Each arm of our drone is an aluminium tube of 50 mm with 2 mm walls. Near both ends an M5 screw from above and one from below pin it to its fitting, and 2 mm of wall is too thin to thread. Design the insert that takes these screws. Datum: the tube's axis, in the screws' plane. The screw tips reach to 16 mm from the axis at one end of the tube and to 15 mm at the other. A cable bundle 18.7 mm thick must pass through without touching them. If one rotor runs alone, the joint is twisted with 21 N m. The insert must stay in place while the screws are out. The same piece should serve both ends; that makes 1,600 a year.

A plain ring does it, turned from thick 6061 tube, the same alloy as the arm.

I bond it in, so it stays put without its screws. Its outside is 45.7 mm, so in the 46 mm tube the adhesive has 0.15 mm all round. One end has a 1 mm chamfer to start it in the tube. It is 30 mm long, which gives about 4,100 mm2 of bond without the chamfer and the screw holes.

The bore of 30 mm follows from the screws. Their tips end 15 or 16 mm from the axis, so none stands out where the cables run. The shorter reach still has nearly 7 mm of thread, more than the screw's diameter. The M5 threads go through both walls in line, made in a jig.

The 21 N m twist is about 420 N on each of two screws 50 mm apart, even if the bond fails.

CAD program (build123d, mm):

```python
"""Tube liner."""

import math
from build123d import *

SPIGOT_PLAY = 0.3
TUBE_D = 50
TUBE_WALL = 2
LINER_D, LINER_L, LINER_BORE = TUBE_D - 2 * TUBE_WALL - SPIGOT_PLAY, 30, 30
LINER = [(LINER_D, -LINER_L / 2), (LINER_D, LINER_L / 2 - 1), (LINER_D - 2, LINER_L / 2)], [(LINER_BORE, -LINER_L / 2), (LINER_BORE, LINER_L / 2)]
HANGING = (Align.CENTER, Align.CENTER, Align.MAX)


def drill(points, out, d, depth, point=False, lead=0.0):
    """Holes from a face that looks along out, with the drill's point or a lead-in."""
    mouths = [Plane(p, z_dir=out) for p in points]
    with Locations(*mouths):
        Cylinder(d / 2, depth, align=HANGING, mode=Mode.SUBTRACT)
        if lead:
            Cone(d / 2, d / 2 + lead, lead, align=HANGING, mode=Mode.SUBTRACT)
    if point:
        with Locations(*[m.offset(-depth) for m in mouths]):
            Cone(0, d / 2, d / 2 * math.tan(math.radians(20)), align=HANGING, mode=Mode.SUBTRACT)


def outline(points):
    """A flat face through (x, y) or (x, y, corner radius)."""
    with BuildSketch(mode=Mode.PRIVATE) as face:
        Polygon(*[p[:2] for p in points], align=None)
        for x, y, radius in (p for p in points if len(p) > 2):
            fillet(face.vertices().sort_by_distance((x, y, 0))[0], radius)
    return face.sketch


def turned(outside, inside):
    """Revolves (diameter, z) profiles about z."""
    inside = inside or [(0, outside[0][1]), (0, outside[-1][1])]
    revolve(Plane.XZ * outline([(d / 2, z) for d, z in outside + inside[::-1]]), Axis.Z)


with BuildPart() as liner:
    turned(*LINER)
    drill([(TUBE_D / 2, 0, 0)], (1, 0, 0), 5, TUBE_D)

result = liner.part
```
